Rocking by about 1.3 degrees (3 when empty), this 150 mm long jaw presses a punch tang against a press brake holder; 3,000 a year. With heights up from the punch shoulder and depths forward from the bend line, the tang's face and the holder's face are at depth 20, the jaw rocks on two balls of 10.5 mm radius with 13 mm sleeves (height 47.5, depth 33.3, 48 mm off the middle), 16 mm screw heads pass through it 22 mm off the middle, 8 mm springs push at height 39.5, 64 mm off, and a 12 mm lever on an 8 mm pin (height 67, depth 30.5) pulls outward with 3.8 kN and rests at depth 38.5. At height 8 it houses a catch strip 6.8 mm wide that retreats from depth 25 to 27.8 on four 4 mm shoulder screws (35 and 65 mm off) and four 4 mm springs (22 and 50 mm off), worked by a 24 mm wide tab resting at depth 32, through a fifth 4 mm shoulder screw in the middle.

The lever's pull acts 19.5 mm above the balls and the tang is pressed below them. I press it with a land only 3 mm wide, 18 to 21 mm up, and relieve the nose below by 0.3 mm. The arm then stays close to 28 mm when a thin tang lets the jaw tip. The tang gets 3.8 x 19.5 / 28 = 2.6 kN before friction.

The main thickness is 16.5 mm. Across the row of four 18 mm holes, 78 mm of width remains, and 2,650 x 28 / (78 x 16.5² / 6) gives 21 MPa, so the jaw stays stiff.

It is milled from quenched and tempered 42CrMo4 bar, inner side first. The nose is induction hardened and the land ground. Conical 90 degree seats let it rock on the balls. A window of 12.4 x 42 mm takes the lever, and the pin hole is reamed from the top edge. The strip's channel is 7 mm wide, and counterbores stop its screw heads. Chamfers at the ends lead in a punch that slides along.

CAD program (CadQuery, mm):

```python
"""Front plate: x runs down toward the punch and is 0 at its shoulder, so heights are -x;
y runs along the jaw from its middle, and z is the depth forward from the bend line."""

from math import cos, radians, sqrt, tan
import cadquery as cq

M4 = 4
TANG = 13
SAFETY_X = -8
LENGTH = 150
SEAT = 7  # the holder's face behind the tang
LAND = SEAT + TANG  # the plate stands square on a tang, with its land flat on it
EDGE = 0.5
ROW_X, PIVOT_Y, REAR_Y = -47.5, 48, 22
PIVOTS = [(ROW_X, side * PIVOT_Y) for side in (-1, 1)]
REAR_SCREWS = [(ROW_X, side * REAR_Y) for side in (-1, 1)]
HEAD_D, HEAD_H, HEAD_HOLE = 16, 10, 18  # ISO 4762
BALL_R = 10.5
WASHER_RIM = 2
CONE_D = 15.8
SLEEVE_HOLE = 14
PLATE_EDGE = 0.8
FRONT_IN, FRONT_OUT, FRONT_TOP = 22, 38.5, -78.5
CORNER_X, CORNER_Y = -63, 25  # ends of the sloping corners
FRONT_BEVEL_X, FRONT_BEVEL = -20.5, 17
LAND_X, LAND_EDGE = -22.5, 1.5
LAND_END, LAND_RELIEF = -18, 0.3  # the land bears on the middle of the tang's head; below it the nose stands clear
NOSE_IN = LAND + LAND_RELIEF
WINDOW_W, WINDOW_L = 12.4, 42
HEAD_Z = FRONT_OUT - HEAD_H
BALL_Z = HEAD_Z - WASHER_RIM + sqrt(BALL_R**2 - (HEAD_D / 2) ** 2)  # the plate rocks about this height
CONE_TIP = BALL_Z - BALL_R * sqrt(2)
CAM_X, PIN_Z = -67, 30.5
PIN_D = 8
PIN_DEPTH = 30
PIN_LOCK = (-56, 0)
RETURN_X, RETURN_Y = -39.5, 64
FRONT_RETURNS = [(RETURN_X, side * RETURN_Y) for side in (-1, 1)]  # below the pivots: they rock the nose open
RETURN_HOLE = 9
SPRING_SEAT = 1
STRIP_X = SAFETY_X
STRIP_BACK = 25
STRIP_STROKE = 2.8
CHANNEL_W, CHANNEL_Z = 7, STRIP_BACK + STRIP_STROKE
GUIDES = [(STRIP_X, y) for y in (-65, -35, 35, 65)]
GUIDE_BORE = 10
GUIDE_L = 6
GUIDE_HOLE = 4.5
STRIP_SPRING = dict(wire=0.4, outer=4, active_coils=6, free_length=10.5, fitted_length=7.5)
STRIP_SPRINGS = [(STRIP_X, y) for y in (-50, -22, 22, 50)]
STRIP_SPRING_HOLE = 4.5
STRIP_POCKET_Z = STRIP_BACK - SPRING_SEAT + STRIP_SPRING["fitted_length"]
TAB_SLOT_X, TAB_SLOT_W, TAB_SLOT_Z, TAB_SLOT_R = -32.5, 24.5, 32, 3.5


def front_outline():
    end = LENGTH / 2
    return [(0, -end), (0, end), (CORNER_X, end), (FRONT_TOP, CORNER_Y), (FRONT_TOP, -CORNER_Y), (CORNER_X, -end)]


def nose(outer, start, angle, tip):
    """The outer side of a plate's section, from its chamfered tip to the start of its bevel."""
    x = tip - PLATE_EDGE * cos(radians(angle))
    z = outer - (x - start) * tan(radians(angle))
    return [(tip, z - (tip - x) * tan(radians(45 + angle))), (x, z), (start, outer)]


def outer_rim(plate):
    """The edges round a plate's outer face and along the ends of its bevel."""
    return plate.edges().filter(
        lambda e: e.Center().z > FRONT_OUT - 4 and abs(e.Center().x - FRONT_BEVEL_X) > 1
    )


section = [
    (FRONT_TOP, FRONT_OUT),
    (FRONT_TOP, FRONT_IN),
    (LAND_X, FRONT_IN),
    (LAND_X, LAND + LAND_EDGE),
    (LAND_X + LAND_EDGE, LAND),
    (-PLATE_EDGE, LAND),
    (0, LAND + PLATE_EDGE),
    *nose(FRONT_OUT, FRONT_BEVEL_X, FRONT_BEVEL, 0),
]
plate = cq.Workplane("XZ").polyline(section).close().extrude(LENGTH / 2, both=True)
channel = (
    cq.Workplane("XZ")
    .center(STRIP_X, CHANNEL_Z / 2)
    .rect(CHANNEL_W, CHANNEL_Z)
    .extrude(LENGTH / 2, both=True)
)
plate = plate.cut(channel)
plate = plate.intersect(cq.Workplane("XY").polyline(front_outline()).close().extrude(FRONT_OUT))
plate = outer_rim(plate).chamfer(PLATE_EDGE)
plate = plate.faces("<Z").edges("|X").chamfer(PLATE_EDGE)  # lead-ins for a punch that slides along

# the relief below the land
relief = (
    cq.Workplane("XZ")
    .polyline([(LAND_END, LAND), (0, LAND), (0, NOSE_IN), (LAND_END + LAND_RELIEF, NOSE_IN)])
    .close()
    .extrude(LENGTH / 2, both=True)
)
plate = plate.cut(relief)

window = cq.Workplane("XY").center(CAM_X, 0).slot2D(WINDOW_L, WINDOW_W, 90).extrude(FRONT_OUT)
tab_slot = (
    cq.Workplane("XY", origin=(0, 0, TAB_SLOT_Z))
    .rect(-2 * TAB_SLOT_X, TAB_SLOT_W)
    .extrude(FRONT_OUT)
    .edges("|Z")
    .fillet(TAB_SLOT_R)
)
plate = plate.cut(window).cut(tab_slot)

plate = (
    plate.faces(">Z")
    .workplane(origin=(0, 0, 0))
    .pushPoints(REAR_SCREWS)
    .cskHole(HEAD_HOLE, HEAD_HOLE + 2 * EDGE, 90)
    .pushPoints(PIVOTS)
    .cskHole(SLEEVE_HOLE, HEAD_HOLE + 2 * EDGE, 90)
    .pushPoints(GUIDES)
    .cboreHole(GUIDE_HOLE, GUIDE_BORE, FRONT_OUT - STRIP_BACK - GUIDE_L)
    .pushPoints([(STRIP_X, 0)])
    .hole(GUIDE_HOLE)
)

# seats of the spherical washers
washer_seat = (
    cq.Workplane("XZ")
    .polyline([
        (0, CONE_TIP),
        (CONE_D / 2, CONE_TIP + CONE_D / 2),
        (HEAD_HOLE / 2, CONE_TIP + CONE_D / 2),
        (HEAD_HOLE / 2, FRONT_OUT),
        (0, FRONT_OUT),
    ])
    .close()
    .revolve(360, (0, 0), (0, 1))
)
for x, y in PIVOTS:
    plate = plate.cut(washer_seat.translate((x, y, 0)))

strip_pockets = (
    cq.Workplane("XY", origin=(0, 0, STRIP_POCKET_Z))
    .pushPoints(STRIP_SPRINGS)
    .circle(STRIP_SPRING_HOLE / 2)
    .extrude(-STRIP_POCKET_Z)
)
return_seats = (
    cq.Workplane("XY", origin=(0, 0, FRONT_IN))
    .pushPoints(FRONT_RETURNS)
    .circle(RETURN_HOLE / 2)
    .extrude(SPRING_SEAT)
)
plate = plate.cut(strip_pockets).cut(return_seats)

# reamed for the ISO 8735 dowel
pin_hole = cq.Workplane("YZ", origin=(FRONT_TOP, 0, PIN_Z)).circle(PIN_D / 2).extrude(PIN_DEPTH)
lock_hole = cq.Workplane("XY", origin=(*PIN_LOCK, PIN_Z)).circle(M4 / 2).extrude(-PIN_Z)
plate = plate.cut(pin_hole).cut(lock_hole)

result = plate
```
